A six-axis robot stands on this piece. Heights are from the floor plate, x and y from the upright axis. Four M16 screws on a 330 mm square and two 12 mm pins at x ±186, y 139 hold it down. A reducer's 160 mm output face sits at height 165, held from below by nine M12 screws on a 128 mm circle. A 60 mm cable tube enters from below, its flange at height 140 with four M5 screws on an 80 mm circle. The link above turns at 196 mm radius from height 212 up; its stop dog sweeps round outside the drum, at 200 to 247 mm radius, and hangs down to height 181. At x −300 a connector plate takes six M5 screws on 222 × 128 mm, centred 86 high. An end stop with a 44 × 80 mm foot sits at x −222, height 165. Inside, a harness clamp hangs from two M6 screws, and an earth lead ends at an M5 screw. The reducer's old grease leaves through the drum's side, at an M16 × 1.5 plug. Four M10 holes on each side take brackets for a fork truck. It tips with 4,500 N·m, in splash water; 1,000 a year.

The shape is a drum on a square foot with a box behind, hollow for the harness, so I cast it in ductile iron round one core. A weldment would need many seams and then stress relief.

The drum is 196 mm in radius at the foot, with a 12 mm wall. As a full ring it sees 4.5 × 10⁶ / (π × 190² × 12) = 3.3 MPa, and somewhat more where its back opens into the box. Stiffness and sound casting set the wall, not strength.

The deck is 14 mm thick, but under the reducer it grows to 25 mm, from height 140 to 165, so the M12 screws clamp solid metal. The thin part works much harder than the drum. From the boss at 96 mm radius to the wall at 180 mm it bends as a ring plate, with 3 × 4.5 × 10⁶ × (180² − 96²) / (π × 96 × 14² × (180² + 96²)) = 127 MPa. That is half the 250 MPa at which ductile iron of grade 400-15 yields, so the deck must not get thinner. The foot is 24 mm thick. One pin has a reamed hole and the other a slot, so the pins can't fight over their spacing.

The drum ends at height 205, 7 mm under the turning link. Water that gets in there leaves by two 10 mm holes that dip 2 mm into the deck's top face. An O-ring groove seals the sole. The end stop's four M8 holes run right through the box's 11 mm roof, above the connectors, and its 5 mm deep pocket holds water. Dry threads would let it seep down onto the connectors, and the roof is too thin for blind holes: 8 mm of thread, the tap's run-out and the drill's point take 13 mm. So I have those screws set in anaerobic thread sealant. Whoever takes the stop off must clean the threads and seal them afresh. Cast walls have 1.5° of draft, and the seats are milled.

The model, in CadQuery:

```python
"""Base."""

import math
import cadquery as cq

STOCK = 3  # machining stock on castings
DRAFT, BLEND = 1.5, 5  # of castings
LEAD_IN = 0.5  # chamfer on bores, spigots and shaft ends
DRILL_POINT = 140
O_RING = 2
O_RING_ROOM = 0.78 * O_RING  # depth of its groove
PITCH = {5: 0.8, 6: 1, 10: 1.5}
CLEAR = {12: 13.5, 16: 18}


def up(z, x=0, y=0):
    return cq.Plane(origin=(x, y, z), xDir=(1, 0, 0), normal=(0, 0, 1))


def down(z, x=0, y=0):
    return cq.Plane(origin=(x, y, z), xDir=(1, 0, 0), normal=(0, 0, -1))


def left(y, x=0, z=0):
    return cq.Plane(origin=(x, y, z), xDir=(1, 0, 0), normal=(0, 1, 0))


def right(y, x=0, z=0):
    return cq.Plane(origin=(x, y, z), xDir=(1, 0, 0), normal=(0, -1, 0))


def back(x, y=0, z=0):
    return cq.Plane(origin=(x, y, z), xDir=(0, 1, 0), normal=(-1, 0, 0))


def polar(radius, angle):
    return radius * math.cos(math.radians(angle)), radius * math.sin(math.radians(angle))


def circle_of(pcd, count, start=None):
    return [polar(pcd / 2, (180 / count if start is None else start) + 360 * k / count) for k in range(count)]


def corners(a, b):
    return [(i * a / 2, j * b / 2) for i, j in ((1, 1), (-1, 1), (-1, -1), (1, -1))]


def radial(radius, angle, z):
    """A face on a round body about z. It looks outward at that angle."""
    return cq.Plane(origin=(*polar(radius, angle), z), xDir=(0, 0, 1), normal=(*polar(1, angle), 0))


MARK_W, MARK_L, MARK_DEPTH = 5, 9, 5  # a 5 mm key drops into both notches

J1_OUTPUT_D, J1_OUTPUT_BOLTS = 160, circle_of(128, 9, 0)
DRAIN_THREAD, DRAIN_PITCH, DRAIN_PLUG_L = 16, 1.5, 10
FOOT, FOOT_T, FOOT_BOLT_SPAN, FOOT_SINK = 410, 24, 330, 4
FOOT_PINS = ((186, 139), (-186, 139))  # the base takes the first in a reamed hole and the second in a slot
DRUM_R, DRUM_H, DRUM_WALL = 196, 205, 12
BASE_DECK_Z, BASE_DECK_T, BASE_BOSS_Z = 168, 14, 140
J1_OUTPUT_Z = 165
BOX_X, BOX_W, BOX_H = -300, 250, 170
BOX_WINDOW, PANEL_Z = (204, 108), 86
FORK_PAD_X, FORK_PAD_Y, FORK_PAD_H = 104, 188, 112
J1_STOP, J1_STOP_X = (44, 80, 36), -222  # the blocks that stop and dog are milled from
J1_STOP_SINK = 5
J1_STOP_SCREWS = corners(24, 58)
TUBE_D = 60
HARNESS_CLAMP, HARNESS_CLAMP_SPAN, HARNESS_CLAMP_SPOT, HARNESS_PAD_Z = (100, 45), 82, (-108, -52), 148
FOOT_RING, FOOT_CORD = 380, 5  # the O-ring that shuts the open foot against the floor plate
FOOT_GROOVE = (FOOT_RING + 1, FOOT_RING + 14, 0.78 * FOOT_CORD)  # inside, outside, depth; the ring is stretched over the inner wall
DRAIN_ANGLE, DRAIN_Z, DRAIN_R, DRAIN_RIB = 100, 152.5, 37, 28
BASE_DRAIN_FACE = radial(DRUM_R - 4, DRAIN_ANGLE, DRAIN_Z)
PANEL_SPAN = (222, 128)
PANEL_SCREWS = [*corners(*PANEL_SPAN), (0, PANEL_SPAN[1] / 2), (0, -PANEL_SPAN[1] / 2)]
CLAMP_BAR = 12


def turned(profile):
    """A body of revolution about z, from (radius, z) corners."""
    return cq.Workplane("XZ").polyline(profile).close().revolve(360, (0, 0), (0, 1))


def rounded(length, width, radius):
    return cq.Sketch().rect(length, width).vertices().fillet(radius)


def drafted(x0, x1, y0, y1, radius, height, crown):
    """A rounded block drawn up from the parting with draft, with the edges of its top rounded."""
    inset = height * math.tan(math.radians(DRAFT))
    length, width = x1 - x0, y1 - y0
    top = rounded(length - 2 * inset, width - 2 * inset, radius - inset)
    return (
        cq.Workplane("XY", origin=((x0 + x1) / 2, (y0 + y1) / 2, -STOCK))
        .placeSketch(rounded(length, width, radius), top.moved(cq.Location((0, 0, height))))
        .loft(ruled=True)
        .faces(">Z")
        .edges()
        .fillet(crown)
    )


def milled(face, length, width, radius, over=8):
    """All that stands up to `over` above a rounded rectangle on the face."""
    return cq.Workplane(face).placeSketch(rounded(length, width, radius)).extrude(over)


def drill(body, face, spots, d, depth, pitch=0, passage=0, point=DRILL_POINT, above=0.0):
    """Blind holes, tapped if they have a pitch; `above` also clears a cast or round surface that stands over the face."""
    r = d / 2
    core = round((d - pitch) * 10) / 20 if pitch else r
    drilled = passage or depth + 3 * pitch
    profile = [(0, above), (r, above), (r, -depth)]
    if pitch:
        profile += [(core, -depth), (core, -drilled)]
    profile.append((0, -drilled - core / math.tan(math.radians(point / 2))))
    tool = turned(profile).val()
    return body.cut(cq.Workplane(face).pushPoints(spots).eachpoint(lambda loc: tool.moved(loc), True))


def base_outside():
    foot = drafted(-FOOT / 2, FOOT / 2, -FOOT / 2, FOOT / 2, 35, FOOT_T + STOCK, 3)
    parts = cq.Workplane("XY", origin=(0, 0, -STOCK)).circle(DRUM_R).extrude(DRUM_H + STOCK, taper=DRAFT)
    parts = parts.add(drafted(BOX_X - 5.5, -120, -BOX_W / 2, BOX_W / 2, 12, BOX_H + STOCK, 6))
    for x in (-FORK_PAD_X, FORK_PAD_X):
        parts = parts.add(drafted(x - 26, x + 26, -FORK_PAD_Y - 2, FORK_PAD_Y + 2, 10, FORK_PAD_H, 6))

    # blend the edges where the parts meet, which are on none of the parts' own edges
    own = foot.edges().vals() + parts.edges().vals()

    def is_joint(edge):
        spot = cq.Vertex.makeVertex(*edge.positionAt(0.4).toTuple())
        return all(spot.distance(other) > 0.01 for other in own)

    body = foot.union(parts).edges().filter(is_joint).fillet(BLEND)

    well = DRUM_R - DRUM_WALL - 6
    return body.cut(
        turned(
            [
                (0, J1_OUTPUT_Z + 6 + STOCK),
                (89, J1_OUTPUT_Z + 6 + STOCK),
                (92, BASE_DECK_Z),
                (well - 6, BASE_DECK_Z),
                (well - 1, BASE_DECK_Z + 5),
                (well + 1, DRUM_H + 1),
                (0, DRUM_H + 1),
            ]
        )
    )


def base_core():
    r, roof, boss = DRUM_R - DRUM_WALL, BASE_DECK_Z - BASE_DECK_T, BASE_BOSS_Z - STOCK
    core = turned(
        [
            (0, -40),
            (r - 2, -40),
            (r, -STOCK),
            (r - 4, roof - 10),
            (r - 14, roof),
            (96, roof),
            (82, boss),
            (TUBE_D / 2 - STOCK, boss),
            (TUBE_D / 2 - STOCK - 2, DRUM_H),
            (0, DRUM_H),
        ]
    )
    room = milled(back(-140, z=PANEL_Z - 2), BOX_W - 30, 140, 14, -BOX_X - 140 - 18)
    window = milled(back(BOX_X + 20, z=PANEL_Z), *BOX_WINDOW, 8, 60)
    drain_rib = cq.Workplane(BASE_DRAIN_FACE).circle(DRAIN_RIB / 2).extrude(-130)
    clamp_bar = milled(up(HARNESS_PAD_Z - STOCK, *HARNESS_CLAMP_SPOT), CLAMP_BAR + 6, HARNESS_CLAMP[0] + 4, 5, BASE_DECK_T)
    return core.union(room).union(window).cut(drain_rib).cut(clamp_bar)


def make_base():
    base = base_outside().cut(base_core())

    # machined faces
    top = J1_OUTPUT_Z + 6
    clamp_face = down(HARNESS_PAD_Z, *HARNESS_CLAMP_SPOT)
    stop_face = up(BOX_H - J1_STOP_SINK, J1_STOP_X)
    panel_face = back(BOX_X, z=PANEL_Z)
    base = (
        base.cut(milled(down(0, x=-55), 540, 420, 10))
        .cut(cq.Workplane(down(BASE_BOSS_Z)).circle(170 / 2).extrude(6))
        .cut(milled(clamp_face, 30, HARNESS_CLAMP[0] + 14, 10, STOCK + 1))
        .cut(cq.Workplane(up(top)).circle(186 / 2).extrude(6))
        .cut(milled(stop_face, J1_STOP[0] + 12, J1_STOP[1] + 0.4, 6))
        .cut(milled(panel_face, BOX_W + 30, 200, 10, 10))
        .cut(milled(down(FOOT_T + 1, *FOOT_PINS[1]), 16, 12, 5, FOOT_T + 2))
        .cut(milled(up(DRUM_H - MARK_DEPTH, y=5 - DRUM_R), MARK_W, MARK_L, 2, MARK_DEPTH + 2))
    )

    # seat of the reducer's output
    seat_r = J1_OUTPUT_D / 2
    base = base.cut(
        turned(
            [
                (0, top),
                (seat_r + LEAD_IN, top),
                (seat_r, top - LEAD_IN),
                (seat_r, top - 6),
                (41, top - 6),
                (41, top - 8),
                (0, top - 8),
            ]
        )
    )

    # bore of the tube, with the seat of its O-ring
    tube_r, tube_z = TUBE_D / 2, BASE_BOSS_Z + O_RING_ROOM
    tube_end = tube_z + J1_OUTPUT_Z - BASE_BOSS_Z
    base = base.cut(
        turned(
            [
                (0, BASE_BOSS_Z),
                (tube_r + 1.5 * O_RING, BASE_BOSS_Z),
                (tube_r + 1.5 * O_RING, tube_z),
                (tube_r + LEAD_IN, tube_z),
                (tube_r, tube_z + LEAD_IN),
                (tube_r, tube_end),
                (0, tube_end),
            ]
        )
    )

    inside, outside, depth = FOOT_GROOVE
    base = base.cut(cq.Workplane("XY").circle(outside / 2).circle(inside / 2).extrude(depth))

    # through holes
    boss_face = down(BASE_BOSS_Z)
    base = (
        base.copyWorkplane(cq.Workplane(boss_face))
        .pushPoints(J1_OUTPUT_BOLTS)
        .hole(CLEAR[12], J1_OUTPUT_Z - BASE_BOSS_Z)
    )
    base = (
        base.copyWorkplane(cq.Workplane(up(FOOT_T)))
        .pushPoints(corners(FOOT_BOLT_SPAN, FOOT_BOLT_SPAN))
        .cboreHole(CLEAR[16], 34, FOOT_SINK, FOOT_T)
    )
    base = base.copyWorkplane(cq.Workplane(up(FOOT_T))).pushPoints([FOOT_PINS[0]]).hole(12, FOOT_T)
    # through the roof, so the screws are set in thread sealant
    base = base.copyWorkplane(cq.Workplane(stop_face)).pushPoints(J1_STOP_SCREWS).hole(8, 11)

    # blind holes
    base = drill(base, boss_face, [*circle_of(80, 4), (-66, 0)], 5, 12, PITCH[5])
    base = drill(base, clamp_face, circle_of(HARNESS_CLAMP_SPAN, 2), 6, 12, PITCH[6])
    base = drill(base, panel_face, PANEL_SCREWS, 5, 9, PITCH[5])
    base = drill(base, up(J1_OUTPUT_Z - 2), [polar(DRAIN_R, DRAIN_ANGLE)], 7, 8)
    for side, s in ((left, 1), (right, -1)):
        spots = [(x * FORK_PAD_X, -s * z) for x in (-1, 1) for z in (55, 90)]
        base = drill(base, side(s * FORK_PAD_Y), spots, 10, 12, PITCH[10], above=2)
    base = drill(
        base,
        BASE_DRAIN_FACE,
        [(0, 0)],
        DRAIN_THREAD,
        DRAIN_PLUG_L + 3,
        DRAIN_PITCH,
        passage=DRUM_R - 5 - DRAIN_R,
        point=118,
        above=2,
    )
    for angle in (90, -90):
        base = drill(base, radial(DRUM_R - 4, angle, BASE_DECK_Z + 3), [(0, 0)], 10, 22, point=118, above=2)
    return base


result = make_base()
```
